- Fixes a round bearing housing, 55 mm across, to the underside of a 12 mm bracket plate in a mixer's drive.
- Datum: the housing's axis. The bracket has a slot 66 mm wide, centred on the axis and open on one side, and two M8 threads 50 mm either side of the axis, square to the slot.
- The housing must shift 2 mm each way along the slot to set the gears' mesh.
- The pinion's teeth push with 1,580 N along the line of the threads, 70 mm above the bracket's underside.
- Spilt slurry, vibration.
- Yearly number: 1,500.

The flange has to bridge the slot and reach a screw on each side, so it is a long plate with an ear at each end. I laser cut it from 8 mm S235.

The tooth force tips the housing with 1,580 N × 70 mm = 110 N m. Over the 100 mm between screws that is 1,100 N on one ear. At the housing's edge, 22.5 mm from the screw, the plate is about 58 mm wide and bends with some 40 MPa.

The middle is a 76 mm disc, which leaves over 10 mm round the 55.4 mm hole for the housing. The ears have 16 mm radius, and straight sides join them to the disc. Each ear bears on the bracket from the slot's edge at 33 mm to its own end at 66 mm.

The screw holes are slots 9 mm wide with 4 mm of travel, along the bracket's slot, for the mesh. The housing is welded in before its seats are bored, which trues the seats but not the flange. For the boring, the ears must be clamped flat on the faces that meet the bracket, as the screws will hold them. Otherwise a warped flange leans the pinion in its mesh.

The model, in OpenSCAD:

```openscad
// Housing flange.

$fn = 192;

THICK = 8;
SLIP = 0.4;
M8_CLEAR = 9;
HOUSING_D = 55;
FLANGE_R = 38;
EAR_Y = 50;
EAR_R = 16;
MESH_TRAVEL = 4;

module outline() {
    hull() {
        circle(r = FLANGE_R);
        for (y = [-EAR_Y, EAR_Y])
            translate([0, y]) circle(r = EAR_R);
    }
}

module slot(travel, d) {
    hull()
        for (x = [-travel / 2, travel / 2])
            translate([x, 0]) circle(d = d);
}

linear_extrude(height = THICK)
    difference() {
        outline();
        circle(d = HOUSING_D + SLIP);
        for (y = [-EAR_Y, EAR_Y])
            translate([0, y]) slot(MESH_TRAVEL, M8_CLEAR);
    }
```
